Four fuel ports in the floor of a round recess have to be sealed, each from the others, against a flat metal rotor that turns half a turn above them. The recess is 19 mm wide at its mouth, 18.8 mm at the floor and 2 mm deep; each 3.6 mm port rises through a collar 5.2 mm across at its foot and 1.2 mm high, the four in a square on a 10.5 mm circle. A spring pushes the rotor down with about 40 N, and its face should come to rest about 2.6 mm above the floor. The part sits in petrol, must hold 30 kPa, and mustn't turn with the rotor; 30,000 are needed a year.

Sealing under a light spring calls for soft rubber touching only where it matters. NBR resists petrol, and compression moulding gives the shape in one step.

The disc is 18.2 mm across, so it has room to swell in the recess. Its four 5.2 mm holes drop over the collars, which hold it against the rotor's drag.

Round each hole runs a bead 0.7 mm wide and 0.2 mm high on both faces. The 2.5 mm disc is thus 2.9 mm over its beads and is squeezed by 0.3 mm, about 10%. Shared over the four beads, 40 N / 52 mm² gives 0.77 MPa, far above the 0.03 MPa to be held. A plain flat face would spread the same force over several times the area.

Both faces are alike, so the disc can't be fitted upside down.

CAD program (CadQuery, mm):

```python
"""Seal disc."""

from math import cos, radians, sin
import cadquery as cq

PORT_CIRCLE = 10.5
PORT_COLLAR_D = 5.2
SEAL_D, SEAL_T, BEAD_H, BEAD_W = 18.2, 2.5, 0.2, 0.7
PORTS = [(PORT_CIRCLE / 2 * cos(radians(a)), PORT_CIRCLE / 2 * sin(radians(a))) for a in range(45, 360, 90)]

disc = (
    cq.Workplane("XY", origin=(0, 0, -SEAL_T / 2))
    .circle(SEAL_D / 2)
    .pushPoints(PORTS)
    .circle(PORT_COLLAR_D / 2)
    .extrude(SEAL_T)
)

# A sealing bead round each hole, alike on both faces
bead = cq.Sketch().rect(BEAD_W, SEAL_T + 2 * BEAD_H).vertices().fillet(BEAD_H).reset()
ring = (
    cq.Workplane("XZ")
    .placeSketch(bead.moved(cq.Location(cq.Vector((PORT_COLLAR_D + BEAD_W) / 2, 0, 0))))
    .revolve(360, (0, 0, 0), (0, 1, 0))
)
for x, y in PORTS:
    disc = disc.union(ring.translate((x, y, 0)))

result = disc
```
